After a throwing wheel lets go of a disc, something has to keep the disc from veering toward the wheel's side on its way out. The disc is 180 mm across, 20 mm thick, 25 g, and moves at about 15 m/s. Positions count forward from the magazine's centre and sideways from the lane's centre line.

The opposite wall can be set with its face 84.5 to 90.5 mm from the centre line, and a disc must pass freely at either setting. The wheel's hood ends at 177 mm and the lane at 275 mm. A 3 mm deck lies below and a 2 mm clear cover above, 25 mm apart; both have 4.5 mm holes 103 mm to the side, at 210 and 262 mm forward. The cover needs support there. Each robot has three lanes, which makes three pieces a year.

The piece must guide the disc and also hold the cover 25 mm above the deck. Box tube of 25 x 10 mm with 1.5 mm walls, in 6063-T6, does both: its height is the spacing. It is sawn and drilled, with nothing to bend or machine.

Centred on the holes, its face lies 98 mm from the centre line. With the wall right in, the passage is 98 + 84.5 = 182.5 mm, so a disc has 2.5 mm of play; with the wall out it has 8.5 mm.

A square front end would give a veering disc a corner to strike. I cut that end aslant, so that it stands at 30 degrees to the lane and turns the disc back with a glancing touch. The outer side begins at 183 mm, 6 mm clear of the hood, and the lane side at 201 mm. Two 4.5 mm holes run through the full height, so the same screws clamp cover, fence and deck.

The part in build123d (millimetres):

```python
"""Lane fence. Guides the disc past the wheel; its first end is cut aslant, away from the lane at -y.

z runs forward from a point 192 mm ahead of the magazine's centre, y runs outward from the line of the holes,
103 mm from the lane's centre line, and x is upright, from half the lane's height.
"""

import math
from build123d import *

X = Vector(1, 0, 0)
UP = (Align.CENTER, Align.CENTER, Align.MIN)


def sin(degrees):
    return math.sin(math.radians(degrees))


def cos(degrees):
    return math.cos(math.radians(degrees))


CLEAR = {2.9: 3.4, 3: 3.4, 4: 4.5, 5: 5.5, 6: 6.6, 6.35: 6.8}
P = 20
MUZZLE_V = 275
LANE_H = 25
WALL_T = 10
FENCE_START, FENCE_BEVEL, FENCE_SCREWS = 192, 60, (210, 262)


def bosses(points, way, d, length, mode=Mode.ADD):
    with Locations(*[Plane(Vector(point), z_dir=way) for point in points]):
        Cylinder(d / 2, length, align=UP, mode=mode)


def holes(points, way, d, depth):
    bosses(points, way, d, depth, Mode.SUBTRACT)


TUBE_WALL = 1.5


def box_tube(width, height, length):
    with BuildPart() as part:
        with BuildSketch():
            Rectangle(width, height)
            Rectangle(width - 2 * TUBE_WALL, height - 2 * TUBE_WALL, mode=Mode.SUBTRACT)
        extrude(amount=length)
    return part.part


with BuildPart() as part:
    add(box_tube(LANE_H, WALL_T, MUZZLE_V - FENCE_START + P).moved(Pos(0, 0, -P)))
    split(bisect_by=Plane((0, 0, 0), z_dir=(0, sin(FENCE_BEVEL), cos(FENCE_BEVEL))), keep=Keep.TOP)
    holes([(-LANE_H / 2, 0, v - FENCE_START) for v in FENCE_SCREWS], X, CLEAR[4], LANE_H)

result = part.part
```
